A small walking robot has flat painted metal soles that would slide on a table. This part gives them grip.

- Sole: 82 by 137 mm, with the long edges bent up at an outer radius of 2 mm. Over the last 10 mm at toe and heel the width tapers to 40 mm.
- The ankle servo sits in an opening in the sole, 46 mm wide, which reaches from 33.4 mm in front of the sole's middle to 12.6 mm behind it.
- The robot weighs 16.2 N and may stand on one foot, or tip onto its toe or heel edge.
- It must stand firmly on tables that are not quite flat.
- At most 1.5 mm may be added under the sole, as the ankle should stay low.
- Owners replace worn ones without tools.
- The same piece should fit toe and heel, left and right: 6,000 a year.

Grip under a load of only 16 N calls for rubber, and a flat outline for a steel-rule die, which is cheap. Self-adhesive sheet lets the owner peel off a worn pad and press on a new one.

Rather than cover the whole sole, I put one pad at each end and leave 70 mm bare between them. The foot then rests on toe and heel, and a small bump under its middle does not rock it. The pad runs out to the very end of the sole, so the toe edge grips too when the robot tips.

The servo's opening sets the length of the bare stretch. Both pads start 35 mm from the sole's middle, which leaves 35 - 33.4 = 1.6 mm of sole between the toe pad and the opening. With only 48 mm bare, the toe pad would start 24 mm from the middle, so up to 9.4 mm of it would span the opening with nothing to stick to, and that edge could catch and peel.

The pad is 76 wide and follows the taper to 40. Between the bends the sole is flat for only 82 - 2 x 2 = 78 mm, so the pad stays 1 mm inside each bend. At 80 wide, 1 mm along each long edge would not be stuck down and could start to peel. The outline is symmetrical, so a half turn makes a toe pad into a heel pad, and left and right need no separate part. It is 1 mm thick. Corners of radius 1 are less likely to lift than sharp ones.

The model, in build123d:

```python
"""Sole pad."""

from build123d import *

BEND = 2  # from the start of the sole's bend to its outer face
CORNER_R = 1
FOOT_W, FOOT_L, TOE_W, TOE_CUT = 82, 137, 40, 10
PAD_T = 1
PAD_GAP = 70  # clears the servo's opening, which reaches 33.4 from the middle
PAD_INSET = 1  # from the start of each bend

half, rim_end = FOOT_W / 2 - BEND - PAD_INSET, FOOT_L / 2 - TOE_CUT
with BuildPart() as pad:
    with BuildSketch() as outline:
        Polygon((half, PAD_GAP / 2), (half, rim_end), (TOE_W / 2, FOOT_L / 2), (-TOE_W / 2, FOOT_L / 2), (-half, rim_end), (-half, PAD_GAP / 2), align=None)
        fillet(outline.vertices(), CORNER_R)
    extrude(amount=PAD_T)

result = pad.part
```
